A guide rail lies on top of an aluminium beam, over a slot, and needs something in that slot for its screws to pull against. That is this part. We need 600 a year.

Measure from the beam's top face and mid-length. The slot is 860 long. Its mouth is 8.2 wide through lips 4.5 thick. Behind them it is 20 wide down to a depth of 7, then narrows evenly to 11 at a depth of 11.5. End plates close it later, so the part goes in from the end first.

The rail has fifteen M4 screws at a pitch of 60, centred on mid-length. Their tips reach 10.3 below the top face. Each is tightened to 3 N m, about 3.7 kN, and nobody can reach into the slot with a spanner. Dry indoor air.

Fifteen loose nuts would each have to be found under its own hole. One bar with all fifteen M4 threads at 60 pitch slides in once and lines up along the whole rail.

It is bright flat in S235, 14 × 5, sawn to 856, then drilled and tapped in a jig. The length leaves 2 mm at each end, so the end plates seat on the beam and not on the bar.

The section comes from the slot. Lying against the lips, the bar's lower face is 9.5 deep, where the slot is 15 wide, so 14 passes and cannot turn with the screw. A 6 mm flat of that width would foul the sloping walls, which are only 13 apart at 10.5. Each lip gives 2.1 mm of flat bearing width inside its rounded edge.

The screws pass right through the 5 mm of thread, so all of it is used. The bar is zinc plated against rust.

The part in build123d (millimetres):

```python
"""Nut bar. z = 0 is its upper face, which lies against the lips, 4.5 below the beam's top face; x = 0 is mid-length."""

from build123d import *

HANG = (Align.CENTER, Align.CENTER, Align.MAX)
STROKE = 600
CARRIAGE_L = 230
BUFFER_L = 15
BEAM_L = STROKE + CARRIAGE_L + 2 * BUFFER_L
RAIL_PITCH, RAIL_HOLES = 60, 15
RAIL_SCREW = 4
NUT_BAR_L, NUT_BAR_W, NUT_BAR_T = BEAM_L - 4, 14, 5

with BuildPart() as bar:
    Box(NUT_BAR_L, NUT_BAR_W, NUT_BAR_T, align=HANG)
    with GridLocations(RAIL_PITCH, 0, RAIL_HOLES, 1):
        Hole(RAIL_SCREW / 2)

result = bar.part
```
